This piece guides and locks a movable end stop on a robot's beam: it is fixed under a 30 mm thick steel bar that lies across two rails, 92 mm apart and 29.5 mm high above the beam's top, and a 12 mm pin dropped through it into holes along the beam's centreline takes a blow of 4.6 kN, 48 mm above the beam. Signal cams 16 mm wide and 10 mm high run 20 mm to each side of the centreline, and behind the bar an M25 lock nut, 32 mm across flats and 8 mm thick, turns on an axis 18.5 mm above the bar's underside. On the centreline a switch of 8 mm diameter, its face 12 mm above the beam, must find steel from 125 mm to 75 mm in front of the bar; 60 are needed a year.

The rails are the best guide at hand, so the body is 91.8 wide and runs between them with 0.1 on each side. Its underside is 12 above the beam, 2 clear of the cams.

That leaves only 17.5 of depth for the pin. A keel 20 wide goes down between the cams, with 2 on each side, to 1 above the beam, and makes the pin's hole 28.5 deep. The same keel runs on in front of the body, cut down to 10 above the beam, and starts 125 before the bar. The switch passes 2 above it, so it needs no cam of its own.

The body is 200 long, 120 of it behind the bar. If the blow tips the stop, the keel meets the beam there after 1 mm. A groove 3 deep lets the nut's corners turn.

It is milled from a block of S235, which welds readily to the bar.

The model, in build123d:

```python
"""Stop foot. Its origin is on the beam's centreline at the bar's front lower edge, 29.5 above the beam; x runs to the back, z up."""

from collections import namedtuple
from build123d import *

UP = (0, 0, 1)
GRIND, SEAT = 0.5, 1  # taken off a face by the grinder; depth of a milled rail seat
Guide = namedtuple("Guide", "width height pitch screw grip top block_w block_l steel_l holes along depth")
BIG = Guide(width=28, height=26, pitch=80, screw=8, grip=14, top=42, block_w=60, block_l=120, steel_l=93, holes=40, along=60, depth=10)
SMALL = Guide(width=20, height=15.5, pitch=60, screw=5, grip=7, top=28, block_w=42, block_l=66, steel_l=47, holes=32, along=32, depth=7)
TRAVERSE_HOME, TRAVERSE_OUT = -1640, 1360  # the hard stops
OVERRUN = 50  # the limit switch trips so far before each
ZONE_EDGE = -900
ZONE_GAP = 20
STOP_GAP = 120  # from the carriage to the saddle stop's shock absorber
REACH_IN = 215
PEDESTAL_X = 680
FOOT_Y = (-20, 440)
TOP_DEPTH = 350
TOP_T = 35
BOLT_Y = (27, 153)
BEAM_L = 4300
BEAM = 180
BEAM_Z = 600
BEAM_WALL = 8
BEAM_TOP = BEAM_Z + BEAM
RAIL_Y = (30, 150)
PAD_T = 4 - GRIND
RAIL_Z = BEAM_TOP + PAD_T
LEDGE_L, LEDGE_W, LEDGE_H = 3400, 28, 30 - GRIND
MODULE = 2
PINION_TEETH = 30
RACK_X, RACK_Y, RACK_SIDE = 660, 191, 24  # so far back that a key passes the motor to the middle block's screws
RACK_PITCH_Y = RACK_Y + RACK_SIDE - MODULE
HOME_X = (5, 40)
HOME_Y = 56
STOP_X, STOP_T, STOP_Z = 2755, 30, (RAIL_Z + BIG.height, 846)
STOP_PLAY = 0.2
STOP_FOOT_X, STOP_FOOT_W, KEEL_W, NUT_ROOM = (2735, 2935), RAIL_Y[1] - RAIL_Y[0] - BIG.width - STOP_PLAY, 20, (20, 3)
STOP_PIN_AT = (2900, BEAM / 2)
STOP_PIN_D = 12
END_STOP_X = STOP_FOOT_X[1] + TRAVERSE_OUT - STOP_GAP
END_STOP_Y = BEAM / 2
OUTSIDE_Y, LIMIT_Y, MOULD_Y = 70, BEAM / 2, 110
ZONE_SWITCH_X, LIMIT_X = 2350, 2590
CAM_H = 10
CAM_GAP = 2
CAM_L = 750
DOG_L = 60
CAM_TOP = BEAM_TOP + CAM_H
DOG_X = LIMIT_X + TRAVERSE_HOME + OVERRUN - DOG_L / 2
CAMS = [(ZONE_SWITCH_X + ZONE_EDGE - CAM_L / 2, MOULD_Y), *[(ZONE_SWITCH_X + ZONE_EDGE + ZONE_GAP + (k + 0.5) * CAM_L, OUTSIDE_Y) for k in range(3)]]
TRAY_X = (440, 2320)
TRAY_Y = (200, 352)
TRAY_T = 2
SERVICE_X = (2030, 2810)
SERVICE_T = 6
SERVICE_Z = BEAM_Z - SERVICE_T
PUMP_AT = (2200, 305, 496)
FILTER_AT = (2687, 312, SERVICE_Z)
DUMP_AT = (2700, 340, BEAM_Z)
LAMP_AT = (2482, 63, BEAM_Z)
CARRIAGE_X, CARRIAGE_Y, CARRIAGE_T = (2160, 2608), (-90, 360), 20 - GRIND
BLOCK_TOP, BLOCK_SEAT = RAIL_Z + BIG.top, 3
CARRIAGE_Z = BLOCK_TOP - BLOCK_SEAT
DECK = CARRIAGE_Z + CARRIAGE_T
WIRE_BRACKET_AT = (2572, 30)
PINION_X, PINION_Y = 2365, RACK_PITCH_Y + MODULE * PINION_TEETH / 2
GEAR_H = 158
MOTOR_Z = DECK + GEAR_H
TUBE_H = 100
TUBE_WALL = 6
NEAR_SCREW_Y = (-10, 35, 80)
FAR_X, FAR_Y = (2190, 2290), (-1628, 250)
NEAR_X, NEAR_Y = (2510, 2560), (-1640, 12)
TUBE_TOP, TUBE_MID = DECK + TUBE_H, DECK + TUBE_H / 2
KICK_RAIL_Z = TUBE_TOP - SEAT
ROOT_CROSS_Y = (CARRIAGE_Y[0], -60)
END_X = (2245, 2565)
KICK_RAIL_X = (2262, 2535)
BUFFER_BLOCK = (48, 17, 43)
BUFFER_BLOCK_X = 2490
BUFFER_BLOCK_Y = NEAR_Y[0] + BUFFER_BLOCK[1] / 2
ARM_X = 2410
SADDLE_Y = (-620, -375)
SADDLE_T = 13
SADDLE_Z = KICK_RAIL_Z + SMALL.top
SADDLE_TOP = SADDLE_Z + SADDLE_T
CHEEK_U = 86
CHEEK_T = 12
CHEEK_Y = (-577, -410)
GUIDE_Z = (820, 1090)
GUARD_Z = 826
LIFT_Y = -393
KICK_X = 2542
KICK_Z = 1007
KICK_MOUNT_Y = (-396, -380)
ANCHOR_Y = (-330, -280)
LOCK_Y = -560
LOCK_Z = SADDLE_TOP + 18
LOCK_U = (-166, -112)
LOCK_GUIDE_U = (-111, -CHEEK_U)
VALVES_X, VALVES_Y = (2200, 2310), (-500, -385)
COLUMN_Z, COLUMN_FRONT, COLUMN_BACK = (675, 1895), -604, -473
CHANNEL_U = 63
CHANNEL_Z = 712
SIDE_T = 8
SIDE_BACK = -508
COLUMN_U = CHANNEL_U + SIDE_T
GUIDE_Y = (COLUMN_BACK + SMALL.top, CHEEK_Y[1])
HEAD_T = 12
HEAD_TOP = COLUMN_Z[1] + HEAD_T
STOP_ROD_U = 70
STOP_ROD_Y = -447
ROD_PLATE_T = 30
ROD_PLATE_Z = COLUMN_Z[0] - ROD_PLATE_T
ARM_Y, ARM_W, ARM_DEPTH, ARM_WALL, ARM_Z = -552, 70, 50, 6, (552, 1820)
ARM_BLOCK_Z = (707, 815)
ARM_RAIL_U = ARM_W / 2 - SEAT
SHIM_T = CHANNEL_U - ARM_RAIL_U - SMALL.top
ARM_FRONT = ARM_Y - ARM_DEPTH / 2
WRIST_U = 65
WRIST_T = 12
WRIST_Y = (-580, -526)
KEEPER_T = 6
WRIST_FRONT_Z = (380, 624, 666)
VACUUM_Z = 504
PIVOT_Y = -560
PIVOT_Z = 352
LEVER = 35
PIN_Y = PIVOT_Y + LEVER
TRUNNION_Z = 526
TRUNNION_U = (42, 62)
KEEPER_SCREW_Z = 405
KNUCKLE_U = (41.8, 61.8)
TOOL_PLATE_U = 85
TOOL_PLATE_Z = (310, 322)
SPINE_Z = 288
HOLDER_Y = (-585, -525)
TRAVERSE_CHAIN_X = (2260, 2180)
TRAVERSE_CHAIN_Y = 312
KICK_CHAIN_X = 2216
KICK_CHAIN_Y = (-900, -594)
LIFT_CHAIN_X = (2205, 2360)
LIFT_CHAIN_Y = -540
ARM_CHAIN_U = 50
ARM_CHAIN_Y = (COLUMN_FRONT + ARM_FRONT) / 2


def facing(way, points):
    """A place at each point, with its z along way."""
    return [Plane(origin=p, z_dir=way).location for p in points]


def middle(span):
    return (span[0] + span[1]) / 2


def size(span):
    return span[1] - span[0]


def around(centre, width):
    return centre - width / 2, centre + width / 2


AT = {
    "Foot plate": (PEDESTAL_X, middle(FOOT_Y), 0),
    "Top plate": (PEDESTAL_X, TOP_DEPTH / 2, BEAM_Z - TOP_T),
    "Beam": (0, BEAM / 2, BEAM_Z + BEAM / 2),
    "Rail pad": (BEAM_L / 2, RAIL_Y[0], BEAM_TOP),
    "Nut bar": (0, BOLT_Y[0], BEAM_Z + BEAM_WALL),
    "Rack ledge": (RACK_X + LEDGE_L / 2, BEAM + LEDGE_W / 2, BEAM_TOP - LEDGE_H / 2),
    "Rack": (RACK_X, RACK_PITCH_Y, BEAM_TOP),
    "Switch dog": (DOG_X, LIMIT_Y, BEAM_TOP),
    "Zone cam": (*CAMS[0], BEAM_TOP),
    "Home post": (middle(HOME_X), HOME_Y, BEAM_TOP),
    "End stop": (END_STOP_X, END_STOP_Y, BEAM_TOP),
    "Stop bar": (STOP_X + STOP_T, 0, STOP_Z[0]),
    "Stop foot": (STOP_X + STOP_T, BEAM / 2, STOP_Z[0]),
    "Stop pin": (*STOP_PIN_AT, STOP_Z[0]),
    "Front stop leg": (STOP_X, 0, STOP_Z[0]),
    "Rear stop leg": (STOP_X, BEAM, STOP_Z[0]),
    "Tray": (TRAY_X[0], middle(TRAY_Y), BEAM_Z),
    "Service plate": (SERVICE_X[0], BEAM, SERVICE_Z),
    "Vacuum pump": PUMP_AT,
    "Air filter unit": FILTER_AT,
    "Dump valve": DUMP_AT,
    "Lamp housing": LAMP_AT,
    "Traverse chain": (TRAVERSE_CHAIN_X[0], TRAVERSE_CHAIN_Y, BEAM_Z + TRAY_T),
    "Carriage plate": (middle(CARRIAGE_X), middle(CARRIAGE_Y), CARRIAGE_Z),
    "Wire bracket": (*WIRE_BRACKET_AT, DECK),
    "Gearbox case": (PINION_X, PINION_Y, DECK),
    "Servo stator": (PINION_X, PINION_Y, MOTOR_Z),
    "Far tube": (middle(FAR_X), FAR_Y[0], TUBE_MID),
    "Near tube": (middle(NEAR_X), NEAR_Y[0], TUBE_MID),
    "Far tube cap": (middle(FAR_X), FAR_Y[0], TUBE_MID),
    "Near tube cap": (middle(NEAR_X), NEAR_Y[0], TUBE_MID),
    "Clamp bar": (middle(NEAR_X), NEAR_SCREW_Y[1], DECK + TUBE_WALL),
    "Root crosspiece": (FAR_X[1], middle(ROOT_CROSS_Y), TUBE_MID),
    "Tip crosspiece": (FAR_X[1], NEAR_Y[0], TUBE_MID),
    "End plate": (middle(END_X), NEAR_Y[0], TUBE_MID),
    "Buffer block": (BUFFER_BLOCK_X, BUFFER_BLOCK_Y, TUBE_TOP),
    "Anchor stop": (KICK_RAIL_X[1], ANCHOR_Y[1] + REACH_IN, TUBE_TOP),
    "Kick chain": (KICK_CHAIN_X, KICK_CHAIN_Y[0], TUBE_TOP),
    "Anchor": (KICK_RAIL_X[1], ANCHOR_Y[0], TUBE_TOP),
    "Anchor jaw": (KICK_RAIL_X[1] + SMALL.width / 2, ANCHOR_Y[0], TUBE_TOP),
    "Far saddle": (KICK_RAIL_X[0], middle(SADDLE_Y), SADDLE_Z),
    "Near saddle": (KICK_RAIL_X[1], middle(SADDLE_Y), SADDLE_Z),
    "Near cheek": (ARM_X + CHEEK_U, CHEEK_Y[1], SADDLE_Z),
    "Far cheek": (ARM_X - CHEEK_U, CHEEK_Y[1], SADDLE_Z),
    "Hose guard": (ARM_X + CHEEK_U + CHEEK_T / 2, CHEEK_Y[1], GUARD_Z),
    "Guide plate": (ARM_X, GUIDE_Y[0], GUIDE_Z[0]),
    "Cylinder shelf": (ARM_X, LIFT_Y, GUIDE_Z[0]),
    "Lift cylinder": (ARM_X, LIFT_Y, GUIDE_Z[0]),
    "Kick mount": (KICK_X, KICK_MOUNT_Y[0], KICK_Z),
    "Lock cylinder": (ARM_X + LOCK_U[1], LOCK_Y, LOCK_Z),
    "Lock guide": (ARM_X + LOCK_GUIDE_U[0], LOCK_Y, LOCK_Z),
    "Valve manifold": (middle(VALVES_X), middle(VALVES_Y), SADDLE_TOP),
    "Lift chain": (LIFT_CHAIN_X[0], LIFT_CHAIN_Y, SADDLE_TOP),
    "Column channel": (ARM_X, COLUMN_BACK, CHANNEL_Z),
    "Side plate": (ARM_X + CHANNEL_U, COLUMN_FRONT, COLUMN_Z[0]),
    "Column cover": (ARM_X, COLUMN_FRONT, COLUMN_Z[0]),
    "Column head": (ARM_X, COLUMN_BACK, COLUMN_Z[1]),
    "Stop bracket": (ARM_X + STOP_ROD_U, STOP_ROD_Y, HEAD_TOP),
    "Foot block": (ARM_X, SIDE_BACK, COLUMN_Z[0]),
    "Rod plate": (ARM_X, SIDE_BACK, ROD_PLATE_Z),
    "Rod tongue": (ARM_X, LIFT_Y, ROD_PLATE_Z),
    "Lock catch": (ARM_X - COLUMN_U, LOCK_Y, LOCK_Z),
    "Block shim": (ARM_X + CHANNEL_U - SHIM_T, ARM_Y, middle(ARM_BLOCK_Z)),
    "Arm chain": (ARM_X + ARM_CHAIN_U, ARM_CHAIN_Y, COLUMN_Z[1]),
    "Arm tube": (ARM_X, ARM_Y, ARM_Z[0]),
    "Arm plug": (ARM_X, ARM_FRONT + ARM_WALL, ARM_Z[0]),
    "Wrist front": (ARM_X, ARM_FRONT, WRIST_FRONT_Z[0]),
    "Wrist tie": (ARM_X, ARM_FRONT, KEEPER_SCREW_Z),
    "Wrist side": (ARM_X + WRIST_U, PIVOT_Y, PIVOT_Z),
    "Wrist spacer": (ARM_X + ARM_W / 2, ARM_Y, ARM_Z[0]),
    "Keeper plate": (ARM_X + WRIST_U + WRIST_T, PIVOT_Y, PIVOT_Z),
    "Trunnion bracket": (ARM_X + TRUNNION_U[0], PIN_Y, TRUNNION_Z),
    "Switch bracket": (ARM_X - WRIST_U - WRIST_T, middle(WRIST_Y), VACUUM_Z),
    "Vacuum switch": (ARM_X - WRIST_U - WRIST_T - KEEPER_T, middle(WRIST_Y), VACUUM_Z),
    "Knuckle": (ARM_X + middle(KNUCKLE_U), PIVOT_Y, PIVOT_Z),
    "Stop lug": (ARM_X + TOOL_PLATE_U - 7, WRIST_Y[1], TOOL_PLATE_Z[1]),
    "Tool plate": (ARM_X, PIVOT_Y, TOOL_PLATE_Z[0]),
    "Tube holder": (ARM_X, middle(HOLDER_Y), SPINE_Z),
}
UNDER = (Align.CENTER, Align.CENTER, Align.MAX)
CUT = Mode.SUBTRACT


def datum(name):
    """Lets the features of a piece be given by the robot's sizes, while the piece is built round its own origin."""
    return Locations(-Vector(AT[name]))


def block(x, y, z, mode=Mode.ADD):
    """A block between three pairs of faces."""
    with Locations((middle(x), middle(y), middle(z))):
        Box(abs(size(x)), abs(size(y)), abs(size(z)), mode=mode)


def drill(way, points, d, depth, lead_in=0):
    """Holes into the face that looks along way."""
    with Locations(*facing(way, points)):
        Cylinder(d / 2, depth, align=UNDER, mode=CUT)
        if lead_in:
            Cone(d / 2, d / 2 + lead_in, lead_in, align=UNDER, mode=CUT)


keel, top, nut = around(LIMIT_Y, KEEL_W), STOP_Z[0], STOP_X + 2 * STOP_T
with BuildPart() as foot, datum("Stop foot"):
    block(STOP_FOOT_X, around(BEAM / 2, STOP_FOOT_W), (CAM_TOP + CAM_GAP, top))
    block(STOP_FOOT_X, keel, (BEAM_TOP + 1, top))
    block((LIMIT_X + STOP_GAP - OVERRUN, STOP_FOOT_X[0]), keel, (BEAM_TOP + 1, CAM_TOP))
    block((nut, nut + NUT_ROOM[0]), (0, BEAM), (top - NUT_ROOM[1], top), CUT)  # the shock absorber's nut turns in this
    drill(UP, [AT["Stop pin"]], STOP_PIN_D, top - BEAM_TOP)

result = foot.part
```
